This is the handgrip of a forearm crutch that also commands a walking robot and measures how hard the wearer leans on it. Distances are forward from the shaft's axis, along the grip's axis.

- Socket in the crutch: 32.4 mm wide, 33.2 mm high, from −26 to 38 mm.
- Cross pin: 6 mm, horizontal, at −16 mm.
- Force sensor: 14 mm across, at 30 mm, its top 16.3 mm below the grip's axis. It lies in a groove in the socket's floor, 15 mm wide and 18.8 mm below the axis, which runs from the shaft's axis to the socket's mouth and takes the sensor's lead back to the shaft. All hand load must pass through pin and sensor. A soft pad presses down from above it.
- Circuit board: 19 × 81.8 × 1 mm, from 46 to 127.8 mm, underside 7.6 mm below the axis, reachable for service through a separate cover.
- Charging socket under the board at 122 mm; the plug's moulding is 10.6 × 8.5 mm.
- A separate cap with a push button closes the front end.
- Leads rise out of the shaft.
- Load: 1,000 N down at 83.5 mm.
- 200 a year, held bare-handed for hours.

The load makes a lever: 1,000 N at the hand presses the sensor with about 2,160 N and bends the root with 53.5 N m. A root of 32 mm with a 14 mm bore sees about 17 MPa there, which PA12 carries. It is printed lying down, so the bending runs along the layers.

A 14 mm wide flat stands 0.3 mm proud under the root and meets the sensor, while the root itself stays 0.6 mm above the socket's floor. The root's rear is forked by a 10 mm slot, through which the leads come up.

The hand's part swells to about 34 mm in the middle. Its 24 mm bore has grooves for the board, which slides in from the front. A 45 mm opening on top gives access to the plugs, with a bridge for the cover's screw. A 12 mm wide window below admits the charging plug, and two posts take the cap's screws. The window's outer edge is rounded by 1 mm, as a bare forefinger lies on it for hours and a sharp edge would press into it. In front the cap closes the window, and the cap's rear edge is still sharp there. Its designer is asked to round that edge by 1 mm over the 15 mm that lie open, and to reduce the round on the cap's front from 2 to 1.4 mm, as the cap is only 2.5 mm thick. Powder printing forms all of this without a tool, which suits 200 a year. The pin's hole is the exception: the pin needs a play of 0.03 mm, while printing holds about 0.2 mm. So the hole is drawn at 5.6 mm, which leaves the reamer at least 0.23 mm to cut, and is reamed to 6.03 mm after printing, through both sides of the fork in one pass. The socket is of PA12 too and its hole for this pin is drawn at 6.03 mm, so its designer is asked for the same.

CAD program (build123d, mm):

```python
"""Grip. Hangs on a pin behind the shaft, and rests on the force sensor in front of it.
The origin is on the shaft's axis; forward along the grip is -Y, and Z is up."""

from build123d import *

def twins(*points):
    """Each point and its mirror image across the Y axis."""
    return [(side * x, y) for x, y in points for side in (1, -1)]


LEFT, RIGHT = SIDES = (1, -1)
GRIP_D = 32
GRIP_BORE = 24
GRIP_Z = (39, 128)
ROOT_D, ROOT_BORE, ROOT_Z, ROOT_FORK = 32, 14, -25, (10, 9)
GRIP_PIN_Z = -16
GRIP_PIN_HOLE = 5.6  # as printed; reamed to 6.03 for the 6 mm pin
GRIP_SENSOR_D = 14
GRIP_SENSOR_T = 2.5
GRIP_SENSOR_Z = 30
SENSOR_SEAT = -ROOT_D / 2 - 0.3 - GRIP_SENSOR_T
HATCH_Z = (77, 122)
HATCH_Y = 9.5
HATCH_SCREW = [(0, -95)]
GRIP_CAP_SCREWS = twins((11.3, 0))
CRUTCH_BOARD, CRUTCH_BOARD_T, CRUTCH_BOARD_Z = (-9.5, 9.5, -127.8, -46, 1), 1, -7.6
USB_Y = -122
USB_WINDOW = (12, 11.5)
USB_ROUND = 1


def rods(points, d, z0, z1, mode=Mode.ADD, on=Plane.XY):
    with Locations(*[on.location * Pos(x, y, (z0 + z1) / 2) for x, y in points]):
        Cylinder(d / 2, abs(z1 - z0), mode=mode)


def holes(points, d, z0, z1, on=Plane.XY):
    rods(points, d, z0, z1, Mode.SUBTRACT, on)


def layer(sketch, z0, z1, mode=Mode.ADD, on=Plane.XY):
    extrude(on.location * Pos(0, 0, z0) * sketch, z1 - z0, dir=on.z_dir, mode=mode)


def pocket(sketch, z0, z1, on=Plane.XY):
    layer(sketch, z0, z1, Mode.SUBTRACT, on)


def oblong(x0, x1, y0, y1, r=0):
    return outline([(x0, y0, r), (x1, y0, r), (x1, y1, r), (x0, y1, r)])


def outline(corners):
    """A polygon through (x, y) or (x, y, radius)."""
    with BuildSketch() as s:
        with BuildLine():
            Polyline(*[c[:2] for c in corners], close=True)
        make_face()
        for x, y, r in (c for c in corners if len(c) > 2 and c[2]):
            fillet(s.vertices().sort_by_distance((x, y, 0))[0], r)
    return s.sketch


def spin(profile, mode=Mode.ADD, on=Plane.XY):
    """Revolves (diameter, z) or (diameter, z, radius) about Z."""
    revolve(on.location * Plane.XZ.location * outline([(d / 2, *rest) for d, *rest in profile]), Axis(on.origin, on.z_dir), mode=mode)


GRIP_AXIS = Plane.XZ


def grip_blank():
    start, end = GRIP_Z
    with BuildPart() as p:
        spin([(ROOT_BORE, ROOT_Z), (ROOT_D, ROOT_Z, 1.5), (ROOT_D, start), (GRIP_D + 3, (start + end) / 2, 400), (GRIP_D - 1, end), (GRIP_BORE, end),
              (GRIP_BORE, start + 6), (ROOT_BORE, start)], on=GRIP_AXIS)
    return p.part


def hatch_outline(gap=0):
    return oblong(gap - HATCH_Z[1], -HATCH_Z[0] - gap, HATCH_Y, 2 * GRIP_D, 6)


(x0, x1, _, y1, _), pad = CRUTCH_BOARD, GRIP_SENSOR_D / 2
with BuildPart() as p:
    add(grip_blank())
    pocket(hatch_outline(), -GRIP_D, GRIP_D, Plane.YZ)
    pocket(oblong(x0 - 0.2, x1 + 0.2, -GRIP_Z[1], y1 + 0.1), CRUTCH_BOARD_Z, CRUTCH_BOARD_Z + CRUTCH_BOARD_T + 0.2)
    for side in SIDES:
        layer(oblong(*sorted((side * (x1 - 0.8), side * (x1 + 2))), -GRIP_Z[1], y1), CRUTCH_BOARD_Z + CRUTCH_BOARD_T + 0.2, CRUTCH_BOARD_Z + CRUTCH_BOARD_T + 1.4)
    pocket(oblong(-ROOT_FORK[0] / 2, ROOT_FORK[0] / 2, -ROOT_FORK[1], 10 - ROOT_Z, 3), -ROOT_D, ROOT_D)
    layer(oblong(-pad, pad, -GRIP_Z[0], pad - GRIP_SENSOR_Z), SENSOR_SEAT + GRIP_SENSOR_T, 3 - ROOT_D / 2)  # a flat that bears on the force sensor
    holes([(-GRIP_PIN_Z, 0)], GRIP_PIN_HOLE, -20, 20, Plane.YZ)
    layer(Pos(HATCH_SCREW[0]) * oblong(-GRIP_BORE / 2 - 1, GRIP_BORE / 2 + 1, -4, 4), -1.5, HATCH_Y)
    holes(HATCH_SCREW, 2.3, -1.5, HATCH_Y)
    pocket(oblong(-USB_WINDOW[0] / 2, USB_WINDOW[0] / 2, -GRIP_Z[1] - 2, USB_Y + USB_WINDOW[1] / 2, 1), -GRIP_D, CRUTCH_BOARD_Z)
    fillet([e for e in p.edges() if e.center().Y < USB_Y + 6 and e.center().Z < 2 - GRIP_D / 2], USB_ROUND)  # the window's outer edge, where the forefinger lies
    rods(GRIP_CAP_SCREWS, 5.2, GRIP_Z[1] - 11, GRIP_Z[1], on=GRIP_AXIS)
    holes(GRIP_CAP_SCREWS, 1.7, GRIP_Z[1] - 11, GRIP_Z[1], GRIP_AXIS)

result = p.part
```
